A pen's slider needs a rear piece that moves 12 mm rearwards with the stem, whose 2.6 mm hole at x 99.6, y 0 drives it, and that turns a module 0.8, 20 degree pinion with its axis at (130, -19.5), pitch radius 12 and teeth at z -5.8 to -4. It also carries a roller of 2.2 mm bore at (144.5, -0.7), from z -2.6 up, round which a ribbon turns with 5 N in each run at z 0, and keeps that ribbon apart from a clean run passing at y 3. The case offers a floor at z -6 with a rail 1 wide and 0.9 high at y -1.5, a roof at z 6, and a cam 1 mm high in y that ends at x 149, y 3.85 to 4.85, top at z -4.9, off which something on this piece must snap after 11 mm; 50,000 a year.

One acetal moulding does all of this, since it gives low friction at the teeth and a finger that can flex every stroke. Its features face up or down from a flat toothed plate, so the mould simply opens and shuts.

Nine teeth cover the 12 mm of travel, which is 4.8 pitches, with some left in mesh at both ends. A groove underneath runs on the case's rail. A dowel, 0.1 mm loose a side, enters the stem's hole.

The roller's axle is 2 mm thick. The two runs pull it with 10 N, 2.6 mm above its root: 26 N mm, or 33 MPa.

The click finger is 12 mm long and 1 mm thick. Lifting 1 mm over the cam strains it by 1.5 × 1 × 1/12² = 1.0%, and its root is rounded. Its pin is slanted at both ends.

A fin 1.2 mm thick separates the ribbon runs, and two lugs on it pass 0.2 mm under the roof, so the rack can't lift off its rail.

The model, in CadQuery:

```python
"""Rack."""

from math import cos, pi, radians, sin, tan
import cadquery as cq

FINE = 0.6
PLAY = 0.2
FIT = 0.1
SNUG = 0.05
STROKE = 12
ROOT_ROUND = 0.4
FAR = 7.5
HALF = 7.5
NECK_Z = 6.2
FLOOR = 1.5
NECK_FLOOR = 1.2
RIB = 1
ROOF = HALF - FLOOR
NECK_ROOF = NECK_Z - NECK_FLOOR
TAKE_UP = (130, -19.5)
SEAT_END = 97
RAIL_Y = -1.5
RAIL_H = 0.9
RIBBON_W = 3.4
MODULE, TEETH, PRESSURE, BACKLASH, GEAR_Z = 0.8, 30, 20, 0.14, (-5.8, -4)
PITCH_R = MODULE * TEETH / 2
NOZZLE_Y = 3.4
NOZZLE_Z = NECK_ROOF - PLAY
GROOVE_W = RIBBON_W + 2 * FIT
RETURN_SPRING = dict(wire=0.4, outer=3.7, active_coils=32, free_length=52, fitted_length=31)
SPRING_Z = 2.5
STEM_Y = 2.85
BED_Z, SHELF_Y, SHELF_Z = SPRING_Z - RETURN_SPRING["outer"] / 2 - FIT, NOZZLE_Y - SNUG, -2  # what the spring and the ribbon's edge lie on
DOWEL_X, DOWEL_R, TONGUE_TOP = 99.6, 1.3, -3.2
PLATE_X, FIN_X, FIN_T, FIN_TOP, FIN_LUGS = 112, (102.3, 136.5), 1.2, 3.4, (114.5, 134)
GUIDE_PIN, GUIDE_PIN_R = (107, -0.2), 0.9
ROLLER = (144.5, -0.7)
ROLLER_R = 2
ROLLER_Z = -GROOVE_W / 2 - 0.8
AXLE_R = 1
CLICK_X = (126, 138)
CLICK_Y = 4.35
CLICK_T = 1
CLICK_Z = -4.7
CLICK_RAMP, CLICK_TIP = 1.1, 0.2  # slant and blunt end of the click's pin and cam


def polar(r, angle, about=(0, 0)):
    return about[0] + r * cos(radians(angle)), about[1] + r * sin(radians(angle))


def level(z):
    return cq.Workplane("XY", origin=(0, 0, z))


def span(plane, x0, x1, y0, y1):
    """A rectangle given by its limits."""
    return plane.moveTo((x0 + x1) / 2, (y0 + y1) / 2).rect(abs(x1 - x0), abs(y1 - y0))


pitch, line = pi * MODULE, TAKE_UP[1] + PITCH_R
root, tip, lean = line + 1.25 * MODULE, line - MODULE, tan(radians(PRESSURE))
teeth = [(TAKE_UP[0] + (k + 0.5) * pitch + s * ((pitch - BACKLASH) / 4 + (y - line) * lean), y)
         for k in range(-7, 2) for s, y in ((-1, root), (-1, tip), (1, tip), (1, root))]
(x0, x1), near, far = CLICK_X, CLICK_Y - CLICK_T / 2, CLICK_Y + CLICK_T / 2
pin_end = [(x1 + CLICK_RAMP, near), (x1 + 2 * CLICK_RAMP, near), (x1 + 2 * CLICK_RAMP, near + CLICK_TIP), (x1 + CLICK_RAMP, far)]

# toothed plate
end_r = ROLLER_R + PLAY
outline = [(PLATE_X, STEM_Y), (PLATE_X, root + 3), *teeth, *[polar(end_r, a, ROLLER) for a in (-55, 90)],
           (FIN_X[1], ROLLER[1] + end_r), (FIN_X[1], STEM_Y)]
rack = level(GEAR_Z[0]).polyline(outline).close().extrude(GEAR_Z[1] - GEAR_Z[0])
rack = rack.union(level(GEAR_Z[0]).moveTo(*ROLLER).circle(end_r + SNUG).extrude(GEAR_Z[1] - GEAR_Z[0]))

# groove for the case's rail
rack = rack.cut(
    span(level(-ROOF), PLATE_X, ROLLER[0] + STROKE, RAIL_Y - RIB / 2 - FIT, RAIL_Y + RIB / 2 + FIT)
    .extrude(RAIL_H + FIT)
)

# tongue under the stem
front, rear = SEAT_END + 0.4, PLATE_X + 1
rack = rack.union(span(level(-NOZZLE_Z), front, rear, -STEM_Y, STEM_Y).extrude(TONGUE_TOP + NOZZLE_Z))

# dowel, loose in the stem and kept there by the case
rack = rack.union(
    level(TONGUE_TOP).moveTo(DOWEL_X, 0).circle(DOWEL_R - FIT).extrude(BED_Z - FIT - TONGUE_TOP, taper=FINE)
)

# fin between the clean and the used run
fin = span(level(GEAR_Z[1]), *FIN_X, STEM_Y - FIN_T, STEM_Y).extrude(ROOF - GEAR_Z[1], taper=FINE)

# its two lugs slide under the roof
lugs = (
    cq.Workplane("XZ")
    .pushPoints([(x, FIN_TOP) for x in FIN_LUGS])
    .circle(ROOF - PLAY - FIN_TOP)
    .extrude(-FAR)
)
above = span(cq.Workplane("XZ"), FIN_X[0] - 1, FIN_X[1] + 1, FIN_TOP, HALF).extrude(-FAR).cut(lugs)
rack = rack.union(fin.cut(above))

# guide pin, and the roller's pedestal and axle
for centre, r, bottom, top in (
    (GUIDE_PIN, GUIDE_PIN_R, GEAR_Z[1], FIN_TOP),
    (ROLLER, ROLLER_R - PLAY, GEAR_Z[1], ROLLER_Z),
    (ROLLER, AXLE_R, ROLLER_Z, FIN_TOP),
):
    rack = rack.union(level(bottom).moveTo(*centre).circle(r).extrude(top - bottom, taper=FINE))

# shelf under the clean run
rack = rack.union(
    span(level(GEAR_Z[1]), FIN_X[0], x0 - 1, STEM_Y - PLAY, SHELF_Y).extrude(SHELF_Z - GEAR_Z[1])
)

# click finger
finger = (
    level(CLICK_Z)
    .polyline([(x0 - 2, STEM_Y - PLAY), (x0, STEM_Y - PLAY), (x0, near), *pin_end, (x0 - 2, far)])
    .close()
    .extrude(SHELF_Z - CLICK_Z)
    .edges("|Z")
    .edges(cq.selectors.NearestToPointSelector((x0, near, (CLICK_Z + SHELF_Z) / 2)))
    .fillet(ROOT_ROUND)
)
rack = rack.union(finger)

# its pin, slanted at both ends
rack = rack.union(
    level(CLICK_Z)
    .polyline([(x1, far), (x1, far - CLICK_TIP), *pin_end])
    .close()
    .extrude(GEAR_Z[0] - CLICK_Z)
)

result = rack
```
